- Pivot of a folding drone arm, turned by hand through about 105 degrees at each set-up.
- Measured from the middle of the joint: two bronze bushes of 8.03 mm bore lie within 18 mm on both sides. Fork cheeks with 8.00 mm reamed holes reach from 18.1 to 28.5.
- In flight the bushes pull across it with 2.7 kN, against the two cheeks.
- It must stay in place under vibration, yet come out for service without force.
- The fork mustn't be squeezed onto the knuckle.
- Outdoors, often damp.
- 600 are needed each year.

The pin slides into reamed holes and runs in bronze, so it needs a hard, true surface that doesn't rust. I use 420 stainless bar, faced and tapped, hardened and then ground centreless to 7.98 mm.

Two shear planes of 50 mm2 share 2.7 kN, which is 27 MPa. That holds only if the pin is solid there. The M5 threads in its ends are therefore short: their drill stops 19 mm from the middle, and the shear planes are at 18.

Screw heads on both ends keep the pin in, and it pushes out once one is removed. The screws carry a nylon locking patch, since vibration could back plain ones out. At 57.2 mm it is 0.1 mm longer than the fork on each side. The heads bear on the pin and not on the cheeks, so the fold stays free. General limits of ±0.3 mm would undo this: the pin's length and the fork's width over its cheeks must each be held to ±0.05 mm, which leaves at least 0.1 mm of play in all. Small chamfers help it in.

CAD program (CadQuery, mm):

```python
"""Fold pin. Solid in both shear planes."""

import cadquery as cq

PITCH = {3: 0.5, 4: 0.7, 5: 0.8, 8: 1.25}
CLOSE_RUN = 0.02
SLEEVE_SIDE = 28.5
PIN_D = 8
PIN_TAP = 7.2
END_PLAY = 0.1


def tap(body, d, depth, end):
    """A blind thread, with the tap drill three pitches deeper."""
    body = body.faces(end).workplane().hole(d, depth)
    return body.faces(end).workplane().hole(d - PITCH[d], depth + 3 * PITCH[d])


length = 2 * (SLEEVE_SIDE + END_PLAY)
pin = (
    cq.Workplane("XY")
    .circle((PIN_D - CLOSE_RUN) / 2)
    .extrude(length / 2, both=True)
    .faces("<Z or >Z")
    .edges()
    .chamfer(0.3)
)
pin = tap(pin, 5, PIN_TAP, ">Z")
pin = tap(pin, 5, PIN_TAP, "<Z")

result = pin
```
